Please design the fixed half of a cone brake that slows one track of a crawler for steering. It works in gear oil inside a cast-iron gearbox.

Datum is the gearbox wall's inner face, counted inward. The wall has a round recess, 100 mm across and 3 mm deep, to seat the ring. The moving half is a hardened steel cone that slopes 10 degrees to its axis. When it bites, its working surface runs from 89.9 mm diameter at 3.5 mm to 92.9 mm at 12.1 mm. Released, it stands back 10 mm. Its cylinder has 3 mm of stroke left for wear and pushes with 1.1 kN.

The brake should give at least 25 N m, and let go by itself. The cone slides on a close-fitting 25 mm shaft that ends in the wall. The cone's end and the wall behind it are otherwise closed, so oil between them can only leave past the ring. The fork that moves the cone reaches across the ring's rim, and comes to 9.8 mm at the end of the wear travel. Its 16 mm rod enters the wall 61.7 mm from the cone's axis. A 56 mm hub turns on an axis 90 mm away. There are two brakes in each machine, 1,000 a year.

Steel on steel would score here, so the ring is phosphor bronze. It is turned and bored from tube in one chucking, which keeps the cone true to the seat, and is then parted off.

With a friction of 0.1 in oil, 1,100 × 0.1 × 0.0454 / sin 10° gives 29 N m. The tangent of 10 degrees is 0.18, more than the friction, so friction doesn't hold the cone.

A smooth taper would shut oil in behind the cone, and the brake would bite and let go too slowly. Over the 5,900 mm² of the cone's end round its shaft, 1.1 kN puts this oil under only 0.19 MPa; with a gap of 0.05 mm left between the faces and cool oil of 0.35 Pa s, the cone would creep in at 0.05 mm a second. So six grooves run along the whole taper, 3 mm wide and 1.5 mm deep, which leave 2.5 mm of wall at the mouth. Through them the same push closes the cone at some 40 mm a second, and oil flows back in when it lets go. They are planed in the same chucking, with a run-out turned behind the parting cut, and the last boring cut takes off their burrs.

The outside is 99.96 mm, a close fit for bonding into the recess. The ring is 12.5 mm long: 3 mm sit in the wall and 9.5 mm stand out. The released cone stops at 13 mm, clear of the ring's mouth.

About 5.5 mm of the cone bears at first, at some 4.2 MPa. The taper runs on to the recess floor, so the cone can follow through its 3 mm of wear travel. That takes 0.5 mm off a wall that is 4 mm thick at the mouth, and leaves the grooves 1 mm deep. Even with one of them covered by the fork, the cone then closes at some 9 mm a second. The neighbouring hub passes 12 mm away, and the fork's rod 3.7 mm. At the end of the wear travel the fork stops 0.3 mm short of the ring, so the ring can't stand out further.

The part in build123d (millimetres):

```python
"""Brake ring. The steel cone bites in it: 1.1 kN gives 29 N m, which holds a track against 900 N. The cone is too steep to jam.

z runs toward the gearbox wall, whose inner face is at z = 90; what the brief counts inward from that face is 90 - z here.
"""

import math
from build123d import *

SLIP = 0.04
CASE_IN = 90
CONE_D, CONE_ANGLE, CONE_FROM, CONE_SEAT, CONE_SUNK = 92, 10, 80.5, 100, 3  # the steering brake's ring: its mouth, and its seat in the wall
OIL_GROOVES, OIL_GROOVE_W, OIL_GROOVE_DEPTH = 6, 3, 1.5  # along the whole taper, to let oil out from behind the cone and back in


def outline(points, plane=Plane.XY):
    """A polygon; a third number at a corner is its radius."""
    points = points if sum(a[0] * b[1] - a[1] * b[0] for a, b in zip(points, [*points[1:], points[0]])) > 0 else points[::-1]
    with BuildSketch(plane) as sketch:
        Polygon(*[p[:2] for p in points], align=None)
        for p in points:
            if len(p) > 2 and p[2]:
                fillet(sketch.vertices().sort_by_distance((*p[:2], 0))[0], p[2])
    return sketch.sketch


def cone_r(x):
    return round(CONE_D / 2 - (x - CONE_FROM) * math.tan(math.radians(CONE_ANGLE)), 2)


r, mouth, end = CONE_SEAT / 2 - SLIP / 2, cone_r(CONE_FROM + 0.5), CASE_IN + CONE_SUNK
with BuildPart() as ring:
    revolve(outline([(mouth, CONE_FROM + 0.5), (mouth + 0.5, CONE_FROM), (r, CONE_FROM), (r, end - 0.5), (r - 0.5, end), (cone_r(end), end)], Plane.XZ))
    middle = (CONE_FROM + end) / 2
    with Locations((0, 0, middle)):
        with PolarLocations(cone_r(middle), OIL_GROOVES):  # each box lies along the taper, half of it in the metal
            Box(2 * OIL_GROOVE_DEPTH, OIL_GROOVE_W, 20, rotation=(0, -CONE_ANGLE, 0), mode=Mode.SUBTRACT)

result = ring.part
```
